- Job: removable lid over the battery and camera bay of a small survey aircraft, opened before and after every flight without tools.
- Datum: y aft from the nose, z up from the ground, x from the centre plane.
- Opening in the pod, side view: front edge lies on a curve from (y 144, z 141), above the skin, down to (184, 98), and meets the crown near (152, 135); sill runs to (254, 96); rear wall rises from there, leaning 13° aft.
- Outside: flush with the pod, which is about 110 wide. Its crown is at z 149 at y 180 and z 185 at y 262.
- Front: a slot under the nose deck, 22.8 wide, y 143 to 166, floor at z 110, roof from z 124.4 rising aft.
- Sides: bay walls 85 apart at z 96, y 247.
- Rear: a 5 mm peg on the centre plane at z 168, standing forward out of the wall to y 264. A bought snap clip, base 12 x 14 x 2, grips it from above with about 12 N.
- Load: 5.5 N of suction in a dive. A compass close behind rules out magnets.
- 3,000 a year.

The lid has to follow the pod, weigh little and open by hand, so it is one bead-foam moulding in black. Its inside is hollowed between y 176 and 244.5 to a wall of 6 mm in the upright cross-section, which is about 5.2 square to the skin where the crown climbs most steeply.

A tongue 22 wide reaches forward to y 146 and hooks under the nose deck. The lid then swings down about it onto the peg. A pocket 12.2 wide in the rear holds the clip and lets the peg in. With the tongue holding the front, the clip's 12 N is ample against 5.5 N of suction.

A key 84.4 wide drops between the bay walls and limits sideways play.

The gap at the rear wall is 0.6. A rear foot with only that gap would scrape the wall as the lid swings, so it is cut back by a further 2 mm at the sill, fading out 40 mm higher up.

The tongue lies across the mould's upward pull; a slide that draws forward frees it.

The part in CadQuery (millimetres):

```python
"""Canopy."""

import math
import cadquery as cq

DRAFT = 1.5
FOAM_PLAY = 0.2
FUSELAGE = [
    (0, 64, 0, 72, 4, 0.5, 1, 2), (2, 55, 2, 79, 14, 0.5, 1, 2), (8, 46, 8, 86, 24, 0.5, 1, 2.1), (22, 37, 22, 95, 34, 0.5, 1, 2.2),
    (48, 28, 48, 106, 43, 0.5, 1, 2.3), (90, 20, 90, 120, 49, 0.48, 1, 2.4), (140, 15, 140, 131, 53, 0.46, 0.97, 2.4),
    (180, 13, 180, 149, 55, 0.41, 0.91, 2.4), (225, 12, 225, 173, 56, 0.36, 0.88, 2.5), (262, 12, 262, 185, 56, 0.34, 0.88, 2.6),
    (290, 12, 290, 187, 56, 0.33, 0.87, 2.6), (335, 12, 335, 183, 54, 0.33, 0.86, 2.6), (395, 13, 400, 177, 49, 0.31, 0.82, 2.6),
    (440, 13, 470, 179, 45, 0.28, 0.72, 2.6), (470, 13, 530, 186, 41, 0.25, 0.62, 2.6), (492, 13, 561, 176, 38, 0.26, 0.58, 2.6),
    (516, 13, 569, 145, 35, 0.31, 0.6, 2.5), (540, 13, 573, 114, 32, 0.39, 0.68, 2.4), (566, 13, 582, 93, 30, 0.46, 0.85, 2.3),
    (604, 13, 610, 87, 27, 0.5, 1, 2.3), (700, 15, 700, 81, 23, 0.5, 1, 2.3), (850, 18, 850, 70, 19, 0.5, 1, 2.3),
    (940, 20, 940, 64, 17, 0.5, 1, 2.4), (1020, 21, 1020, 62, 15, 0.5, 1, 2.5), (1054, 24, 1054, 60, 12, 0.5, 1, 2.4),
    (1067, 31, 1067, 56, 8, 0.5, 1, 2.2), (1072, 39, 1072, 49, 3, 0.5, 1, 2)]
FUSELAGE_FRAMES = 80
CANOPY_FRONT = [(144, 141), (161, 129), (175, 116), (184, 98)]
CANOPY_FOOT, CANOPY_LEAN, CANOPY_GAP = (254, 96), 13, 0.6
FOOT_RELIEF, FOOT_RELIEF_H = 2, 40  # the rear foot swings aft as the canopy opens
CANOPY_TONGUE, TONGUE_WIDTH = [(162, 134), (162, 124), (148, 124), (146, 122), (146, 118), (170, 116), (172, 134)], 22
CANOPY_KEY, CANOPY_KEY_AT = (84.4, 5, 9), (0, 247, 91)
CANOPY_HOLLOW, CANOPY_WALL = (176, 244.5), 6
LOCK_AT = (0, 264, 168)
LOCK_JAW = [(2.55, 7.5), (2.55, -0.6), (2, -1.55), (3.2, -3.6), (4.15, -3.6), (4.15, 7.5)]
LOCK_BASE, LOCK_BASE_AT = (12, 14, 2), (0, -2, LOCK_JAW[0][1])


def stations(rows, count):
    """Rows at even steps, on curves that pass through the given ones without overshoot."""
    steps = [math.dist(a[:5], b[:5]) ** 0.8 for a, b in zip(rows, rows[1:])]
    rates = [[(v - u) / h for u, v in zip(a, b)] for a, b, h in zip(rows, rows[1:], steps)]
    slopes = [rates[0], *([2 * p * q / (p + q) if p * q > 0 else 0 for p, q in zip(a, b)] for a, b in zip(rates, rates[1:])), rates[-1]]
    out = []
    for i in range(count):
        s, k = i * sum(steps) / (count - 1), 0
        while k < len(steps) - 1 and s > steps[k]:
            s, k = s - steps[k], k + 1
        t, h = s / steps[k], steps[k]
        out.append([(1 + 2 * t) * (1 - t) ** 2 * a + t * (1 - t) ** 2 * h * p + t * t * (3 - 2 * t) * b + t * t * (t - 1) * h * q
                    for a, b, p, q in zip(rows[k], rows[k + 1], slopes[k], slopes[k + 1])])
    return out


def frame_outline(row, grow=0):
    """The left half of a fuselage frame, drafted at keel and crown."""
    keel_y, keel_z, crown_y, crown_z, half, widest, shoulder, fullness = row
    keel, crown, points = cq.Vector(0, keel_y, keel_z - grow), cq.Vector(0, crown_y, crown_z + grow), []
    for k in range(15):
        across, up = math.sin(k * math.pi / 14) * (0 < k < 14), -math.cos(k * math.pi / 14)
        size = (across ** fullness + abs(up) ** fullness) ** (-1 / fullness)
        across, up = across * size, up * size
        t = min(max(up, 0) / 0.7, 1)
        narrow = 1 - (1 - shoulder) * t * t * (3 - 2 * t)
        points.append(keel + (crown - keel) * (widest + up * (widest if up < 0 else 1 - widest)) + cq.Vector((half + grow) * across * narrow, 0, 0))
    lean = (crown - keel).normalized() * math.tan(math.radians(DRAFT))
    ways = [(cq.Vector(1, 0, 0) + lean) * points[1].x, (cq.Vector(-1, 0, 0) + lean) * points[-2].x]
    return cq.Wire.assembleEdges([
        cq.Edge.makeSpline(points, ways, parameters=list(range(15)), scale=False),
        cq.Edge.makeLine(points[-1], points[0]),
    ])


def canopy_profile(gap=0, relief=0):
    foot_y, foot_z = CANOPY_FOOT
    knee, top = ((foot_y - gap + up * math.tan(math.radians(CANOPY_LEAN)), foot_z + up) for up in (FOOT_RELIEF_H, 160))
    return (
        cq.Workplane("YZ")
        .spline(CANOPY_FRONT)
        .lineTo(foot_y - gap - relief, foot_z)
        .lineTo(*knee)
        .lineTo(*top)
        .lineTo(CANOPY_FRONT[0][0] - 10, top[1])
        .close()
    )


hollow_y0, hollow_y1 = CANOPY_HOLLOW
hollow = cq.Workplane(
    obj=cq.Solid.makeLoft([frame_outline(row, -CANOPY_WALL) for row in stations(FUSELAGE[5:12], 14)])
).intersect(
    cq.Workplane("XY")
    .box(140, hollow_y1 - hollow_y0, 120, centered=(True, False, False))
    .translate((0, hollow_y0, 80))
)

fuselage_skin = cq.Solid.makeLoft([frame_outline(row) for row in stations(FUSELAGE, FUSELAGE_FRAMES)])
tongue = cq.Workplane("YZ").polyline(CANOPY_TONGUE).close().extrude(TONGUE_WIDTH / 2, both=True)
key = cq.Workplane("XY").box(*CANOPY_KEY, centered=(True, True, False)).translate(CANOPY_KEY_AT)

# channel for the peg, with the clip in its roof
base_width, base_length, base_height = LOCK_BASE
channel = (
    cq.Workplane("XY")
    .box(base_width + FOAM_PLAY, 2 * base_length, 100, centered=(True, False, False))
    .translate(cq.Vector(*LOCK_AT) + cq.Vector(*LOCK_BASE_AT) + cq.Vector(0, -base_length / 2, base_height - 100))
)

canopy = (
    cq.Workplane(obj=fuselage_skin)
    .intersect(canopy_profile(CANOPY_GAP, FOOT_RELIEF).extrude(70, both=True))
    .cut(hollow)
    .mirror("YZ", union=True)
    .union(tongue)
    .union(key)
    .cut(channel)
)

result = canopy
```
